- One sheet of the fixed core of a four-pole, three-phase motor, 25 W, 50 Hz.
- Frame: plain 64 mm aluminium bore, which can be warmed for assembly. The core must stay tight when hot.
- Rotor: 41.5 mm across, with 0.25 mm air gap. Peak field in the gap is 0.6 T.
- Winding: 24 coil sides, each 255 turns of 0.22 mm wire inside 0.25 mm film, laid in from the bore.
- Finished core length 40 mm, from 80 sheets; it must hold together while it is wound.
- Need: 320,000 sheets a year.

Sheets 0.5 mm thick in M400-50A keep eddy losses modest at 50 Hz, and at 320,000 a year only stamping makes sense.

The iron is shared so that no part saturates first. Each tooth is 2.1 mm wide and collects 5.5 mm of bore, so 0.6 T becomes 1.57 T. The ring behind the slots is 4.05 mm and carries half a pole: 0.637 × 33 / 2 / 4.05 × 0.6 = 1.56 T. Parallel teeth leave slots that widen outward, where the copper goes. A 1.6 mm opening lets the wire in.

The outside is 64.1 mm, 0.1 mm over the bore, for a shrink fit. Four half-sheared pegs, 1.5 mm across and 0.25 mm high, lock each sheet into the next. They sit behind teeth, where the iron is deepest.

The model, in build123d:

```python
"""Stator lamination."""

import math
from build123d import *

SHEET = 0.5
PEG = 1.5
PEG_HEIGHT = 0.25
PEGS = 4
STATOR_PEGS_OUT = 29.7
STATOR = 64
STATOR_BORE = 42
STATOR_SHRINK = 0.1
SLOTS, TOOTH, SLOT_OPENING, SLOT_LIP, SLOT_START, SLOT_END, SLOT_RADIUS = 24, 2.1, 1.6, 21.7, 22.2, 28, 1.5


def slope(angle, length):
    return length * math.tan(math.radians(angle))


def bore(at, diameter, start, end):
    return Pos(*at, min(start, end)) * Solid.make_cylinder(diameter / 2, abs(end - start))


def rounded_outline(corners):
    """A face from (x, y, radius) corners."""
    with BuildSketch() as sketch:
        Polygon(*[c[:2] for c in corners], align=None)
        for x, y, radius in corners:
            if radius:
                fillet(sketch.vertices().sort_by_distance((x, y, 0))[0], radius)
    return sketch.sketch


def slot_corners(inset=0.0):
    """The part of a stator slot that holds copper, between parallel teeth."""
    def half(x):
        return round(slope(180 / SLOTS, x) - TOOTH / 2 - inset, 3)

    near, far = SLOT_START + inset, SLOT_END - inset
    return [(near, -half(near), 0), (far, -half(far), SLOT_RADIUS - inset), (far, half(far), SLOT_RADIUS - inset), (near, half(near), 0)]


def slot_punch():
    inner, half = STATOR_BORE / 2 - 1, SLOT_OPENING / 2
    return [(inner, -half, 0), (SLOT_LIP, -half, 0), *slot_corners(), (SLOT_LIP, half, 0), (inner, half, 0)]


def peg_spots(radius, first):
    return [tuple(Vector(radius, 0).rotate(Axis.Z, first + 360 * k / PEGS))[:2] for k in range(PEGS)]


STATOR_PEGS = peg_spots(STATOR_PEGS_OUT, 180 / SLOTS)

slot = rounded_outline(slot_punch())
with BuildPart() as lamination:
    with BuildSketch():
        Circle((STATOR + STATOR_SHRINK) / 2)
        Circle(STATOR_BORE / 2, mode=Mode.SUBTRACT)
        with PolarLocations(0, SLOTS):
            add(slot, mode=Mode.SUBTRACT)
    extrude(amount=SHEET)
    add([bore(at, PEG, SHEET, SHEET + PEG_HEIGHT) for at in STATOR_PEGS])
    add([bore(at, PEG, 0, PEG_HEIGHT) for at in STATOR_PEGS], mode=Mode.SUBTRACT)

result = lamination.part
```
